Please design the fixed half of a contactor's AC magnet. It must hold an armature against 25 N of springs without chatter, and let go when the coil is switched off. Sizes in mm, from the outer face of the coil bobbin's flange, where the magnet's back rests.

- Bobbin: 41.2 across, bore 14.4×20.7 at its narrowest. The coil has 1,500 turns at 120 V, 60 Hz.
- Armature: arrives 21 below the datum with flat faces in one plane: 14×20 in the middle, 8×20 at each end, 58 overall.
- Cover: a pocket of 20.8×58.3 takes the magnet's back. A silicone cushion, 2.5 thick, lies in it against a floor 10 above the datum and should be squeezed to 2.
- Shading rings: one copper ring round the outer 4.2 of each end pole. Its bars are 1.8 wide and 1.5 thick. One bar is staked into the pole and must stay below the face.

We build 4,000 a year.

Two faults have to be designed out: chatter at each current zero, and an armature that sticks after switch-off.

The core is an E of 0.5 mm electrical-steel sheets, stamped and interlocked to 20 mm, because solid steel would heat in alternating flux. Its pole faces are ground so that the armature seats flat.

Against sticking, the middle leg ends 0.2 mm short. The armature lands on the end legs only, and the gap keeps leftover magnetism too weak to hold it.

Against chatter, each end pole has a slot for a shading ring. The slot is 2.5 mm deep, so the 1.5 mm ring stays 1 mm below the face. It is 2.4 mm wide at the floor and 2 mm at the mouth, so copper spread into it cannot come out.

The slot leaves 5.6 mm of an 8 mm leg. Half the coil's flux passes this neck: 120 / (4.44 × 60 × 1,500) / 2 / (0.0056 × 0.02 m²) = 1.3 T, which the steel still carries.

The 8 mm back leaves the cushion its 2 mm.

The part in CadQuery (millimetres):

```python
"""Magnet core, drawn upside down, with its poles up.

z = 0 is the outer face of its back; the bobbin's flange, the brief's datum, lies at z = 8.
POLE_Z and MAGNET_TOP are heights above the starter's panel; only their difference counts here.
"""

import math

import cadquery as cq

STACK, CORE_L, CORE_BACK, MID_LEG, END_LEG = 20, 58, 8, 14, 8
POLE_Z = 71
MAGNET_TOP = 100
SHADED, RING_BAR, RING_SLOT = 4.2, 1.8, 2.5


def e_core(height):
    """An E lamination stack with its back on z = 0."""
    window = (CORE_L - MID_LEG) / 2 - END_LEG
    return (
        cq.Workplane("YZ")
        .rect(CORE_L, height, centered=(True, False))
        .extrude(STACK / 2, both=True)
        .pushPoints([(s * (MID_LEG + window) / 2, CORE_BACK) for s in (-1, 1)])
        .rect(window, height, centered=(True, False))
        .extrude(STACK / 2, both=True, combine="cut")
    )


def dovetail(height):
    """The slot that a shading ring is staked in, with its floor on z = 0."""
    floor = (RING_BAR + 0.6) / 2
    mouth = floor - height / math.tan(math.radians(85))
    return (
        cq.Workplane("YZ")
        .polyline([(-floor, 0), (floor, 0), (mouth, height), (-mouth, height)])
        .close()
        .extrude(STACK / 2, both=True)
    )


stock = 0

height = MAGNET_TOP - POLE_Z
part = e_core(height + stock)
for s in (-1, 1):
    y = s * (CORE_L / 2 - SHADED - RING_BAR / 2)
    part = part.cut(dovetail(RING_SLOT + stock).translate((0, y, height - RING_SLOT)))

# the middle leg keeps a gap of 0.2, so that the armature drops out
part = part.cut(cq.Workplane("XY").box(STACK, MID_LEG, 0.4).translate((0, 0, height)))

result = part
```
